A small open drain box on the back of a wafer rinser collects rinse water. One of its end walls has to hold a resistivity probe.

- The wall stands between the machine's polypropylene rear plate and the box's outer wall, which are 60 mm apart. The box is 135 mm high outside, with a floor 12 mm thick.
- The probe lies level. Its axis is 36 mm from the rear plate and 35 mm above the box's underside.
- The probe has a G1/2 thread 13 mm long, a 27 mm hexagon and a 1 mm sealing washer under it. It weighs 60 g and must come out for cleaning.
- Deionized water, sometimes dilute peroxide, with no pressure but its own depth.
- All neighbours are polypropylene and are joined for good.
- 200 a year.

The wall must be watertight along three edges and hold a light probe that can be unscrewed. I take 6 mm polypropylene sheet, which welds to its neighbours with hot gas, and rout a plain rectangle of 60 × 135 mm.

The G1/2 thread is tapped straight into the sheet. Its pitch is 1.81 mm, so 6 mm gives a little over three turns. That is enough for 60 g and at most 123 mm of water, because the washer on the outer face does the sealing, not the thread. A nut inside would be hard to reach and would trap water.

The hole's lower edge lies 12.5 mm above the box's floor, clear of the weld there. The probe should be tightened by hand only, as so short a plastic thread strips easily.

The model, in CadQuery:

```python
"""Probe wall."""

import cadquery as cq

G12 = 21
POST_Y1 = 632
THIN = 6
SUMP_Z0, SUMP_Z1, SUMP_OUT = 768, 903, 66
PROBE_Z = 803

COVER_Y = POST_Y1 + THIN
SUMP_Y = POST_Y1 + THIN + (SUMP_OUT - THIN) / 2
PROBE = (SUMP_Y + THIN - COVER_Y, PROBE_Z - SUMP_Z0)

result = (
    cq.Workplane("XY")
    .rect(SUMP_OUT - THIN, SUMP_Z1 - SUMP_Z0, centered=False)
    .moveTo(*PROBE)
    .circle(G12 / 2)
    .extrude(THIN)
)
```
